Our vacuum chuck holds wafers, but its sealing ring is far too large for chips. We need a removable piece that lets it hold a chip 6 mm square.

The chuck's face is the datum. It is 45 in diameter with a 3.2 port mouth at its centre. A soft rubber ring, 37.5 inside and 42.4 outside, stands 0.35 proud of the face. The 45 diameter continues 12 down, then the chuck widens to 49 at 17 down.

The piece is put on and taken off by hand, without a tool, and must centre itself. It spins at up to 10,000 rpm and ramps at 5,000 rpm/s. Suction is 55 kPa. A chip laid 0.5 mm off centre pulls sideways with 0.024 N. Photoresist, acetone and isopropanol get on it. One goes with each machine, 150 a year.

A cap over the chuck needs no tool. I turn it from polypropylene, which stands the solvents and is light to spin.

The socket is 45.15 in diameter and 10 deep, so it stops 2 mm above the chuck's taper; a 2 mm lead-in helps it on. A groove inside takes a 45 x 1 O-ring, which centres the cap and grips by friction. Once the pump runs, suction inside the chuck's own ring adds about 69 N.

The chip sits on a 7.5 mm nose, 4 mm above the cap. Its O-ring, 3.5 x 1, is stretched on a 3.7 mm seat and measures 5.7 outside, so a centred 6 mm chip covers it. At a mean diameter of 4.7 the suction holds with 0.95 N, nearly forty times the side pull. A 1.5 mm port fits inside the ring's seat.

The model, in OpenSCAD:

```openscad
// Small adapter. It stands on its open rim at z = 0; the chuck's face, the datum, meets the socket's ceiling at z = 10.

$fn = 192;
eps = 0.01;

LEAD_IN = 0.5;
// an O-ring's groove in a face, in cords
GROOVE_WIDE = 1.25;
GROOVE_DEEP = 0.8;
CHUCK_D = 45;
ADAPTER_D = 52;
ADAPTER_SOCKET = 10;
ADAPTER_ROOF = 3;
ADAPTER_H = 17;
ADAPTER_PLAY = 0.15;
ADAPTER_EDGE = 1;
ADAPTER_LEAD = 0.7;
ADAPTER_LEAD_L = 2;
GRIP_RING_H = 4;
GRIP_GROOVE_D = 46.75;
GRIP_GROOVE_W = 1.5;
SMALL = [3.5, 1, 7.5, 1.5];  // ring bore, cord, nose, port
RING_STRETCH = 0.2;  // its seat is so much larger than the ring's bore

// The outside of the cap, with its chamfered edges.
module cap_body() {
    r = ADAPTER_D / 2;
    h = ADAPTER_SOCKET + ADAPTER_ROOF;
    rotate_extrude()
        polygon([
            [0, 0],
            [r - LEAD_IN, 0],
            [r, LEAD_IN],
            [r, h - ADAPTER_EDGE],
            [r - ADAPTER_EDGE, h],
            [0, h]
        ]);
}

// The room for the chuck, with its lead-in and the grip ring's groove.
module chuck_socket() {
    socket = (CHUCK_D + ADAPTER_PLAY) / 2;
    rotate_extrude()
        polygon([
            [0, -eps],
            [socket + ADAPTER_LEAD, -eps],
            [socket + ADAPTER_LEAD, 0],
            [socket, ADAPTER_LEAD_L],
            [socket, GRIP_RING_H - GRIP_GROOVE_W / 2],
            [GRIP_GROOVE_D / 2, GRIP_RING_H - GRIP_GROOVE_W / 2],
            [GRIP_GROOVE_D / 2, GRIP_RING_H + GRIP_GROOVE_W / 2],
            [socket, GRIP_RING_H + GRIP_GROOVE_W / 2],
            [socket, ADAPTER_SOCKET],
            [0, ADAPTER_SOCKET]
        ]);
}

// A cap that is pushed over the chuck, grips it with an O-ring of its own and narrows the suction to a smaller ring.
module adapter(bore, cord, nose, port) {
    seat = (bore + RING_STRETCH) / 2;
    difference() {
        union() {
            cap_body();
            cylinder(h = ADAPTER_H, d = nose);
        }
        chuck_socket();
        translate([0, 0, -eps])
            cylinder(h = ADAPTER_H + 2 * eps, d = port);
        translate([0, 0, ADAPTER_H - GROOVE_DEEP * cord])
            linear_extrude(GROOVE_DEEP * cord + eps)
                difference() {
                    circle(seat + GROOVE_WIDE * cord);
                    circle(seat);
                }
    }
}

adapter(SMALL[0], SMALL[1], SMALL[2], SMALL[3]);
```
